The work in a plasma cleaner, up to 3 kg or one 200 mm wafer lying flat, goes in and out on a sliding tray that also serves as the earthed electrode. It runs in two rails with 230 mm between their faces and grooves 4 mm high and 7.5 mm deep; measured from the rails' front ends and the grooves' lower flanks, a 3 mm pin in each rail has its axis 75 mm back and 10 mm up and stands 6 mm out of the rail, and a live strap crosses 263.7 mm back. The tray must stop by itself when home and again about 170 mm out, come right out when lifted level, and shed nothing onto the work in oxygen plasma; we build 200 machines a year.

Only this part touches the work, so it is bare 304 sheet, electropolished, with no coating to flake. It is cut by laser and folded, and both stops are folds in the same sheet.

At 242 mm wide the tray reaches 6 mm into each groove. The front lip turns down, stops against the rail ends and gives the fingers a hold. The rear lip is 226 mm wide: it clears the rails by 2 mm a side and overlaps each pin by 4 mm. Its top is 8 mm up, 0.5 mm under the pins, so a level tray passes. A drawn tray tips, its rear rises and the lip catches, unless heavy work sits far back. When 170 mm out, the tray pivots on the rail ends about 172 mm behind its front lip. Its own 0.7 kg, centred 119 mm behind that lip, outweighs 3 kg only up to 0.7 × (172 − 119) / 3 = 12 mm behind the pivot. With 3 kg centred more than 184 mm back, the tray stays level, slides on under the pins and can fall. So a line 0.5 mm wide and 0.1 mm deep crosses the sheet 170 mm from the front lip, etched by the laser ahead of polishing, and the manual must tell the user to keep the work's centre in front of it: nothing else holds a tray with heavy work behind the line. The line ends 2 mm short of each rail, so its edges don't rub there. The rear stays 15 mm from the live strap.

With 30 N along its middle, and every section counted as perforated, 1.5 mm sheet sags 30 × 230³ / (48 × 193,000 × 46.7) = 0.8 mm. The 6 mm holes let air escape from under a flat wafer during pumping.

The model, in FreeCAD:

```python
"""Tray."""

import FreeCAD as App
import Part
from FreeCAD import Vector

PERFORATION_D, PERFORATION_PITCH = 6, 16
TRAY_W = 242
TRAY_D = 250
TRAY_T = 1.5
TRAY_LIP = 14
HOOK_W, HOOK_H = 226, 8  # the rear lip: drawn 170 out, the tray tips it up against two pins; lifted level, it passes under them
LIMIT_Y, LIMIT_W, LIMIT_DEPTH = 170, 0.5, 0.1  # an etched line: with heavy work centred well behind it, the drawn tray won't tip and catch


def folded(line, t, start, end):
    """Sheet of thickness t along a middle line with square turns, bent to an inside radius of t."""
    points = [Vector(start, y, z) for y, z in line]
    normals = [Vector(1, 0, 0).cross((b - a).normalize()) for a, b in zip(points, points[1:])]
    shifts = [normals[0], *(a + b for a, b in zip(normals, normals[1:])), normals[-1]]
    left, right = ([p + s * (side * t / 2) for p, s in zip(points, shifts)] for side in (1, -1))
    section = Part.Face(Part.makePolygon([*right, *left[::-1], right[0]]))
    sheet = section.extrude(Vector(end - start, 0, 0))
    half = Vector((end - start) / 2, 0, 0)
    for k in range(1, len(points) - 1):
        inside, outside = (left, right) if normals[k - 1].cross(normals[k]).x > 0 else (right, left)
        for corner, radius in ((inside[k], t), (outside[k], 2 * t)):
            edges = [e for e in sheet.Edges if (e.CenterOfMass - corner - half).Length < 0.001]
            sheet = sheet.makeFillet(radius, edges)
    return sheet


def grid(pitch, columns, rows, centre=(0, 0)):
    return [(centre[0] + (i - (columns - 1) / 2) * pitch, centre[1] + (j - (rows - 1) / 2) * pitch) for j in range(rows) for i in range(columns)]


middle, rear = TRAY_T / 2, TRAY_D - 1.5 * TRAY_T
tray = folded([(-middle, TRAY_T - TRAY_LIP), (-middle, middle), (rear - 2.5 * TRAY_T, middle)], TRAY_T, -TRAY_W / 2, TRAY_W / 2)
hook = folded([(TRAY_D / 2, middle), (rear, middle), (rear, HOOK_H)], TRAY_T, -HOOK_W / 2, HOOK_W / 2)
part = tray.fuse(hook).removeSplitter()
holes = [Part.makeCylinder(PERFORATION_D / 2, TRAY_T, Vector(x, y, 0)) for x, y in grid(PERFORATION_PITCH, 13, 14, (0, TRAY_D / 2))]
part = part.cut(Part.makeCompound(holes))
limit = Part.makeBox(HOOK_W, LIMIT_W, LIMIT_DEPTH, Vector(-HOOK_W / 2, LIMIT_Y - LIMIT_W / 2, TRAY_T - LIMIT_DEPTH))
part = part.cut(limit)

result = part
Part.show(result)
```
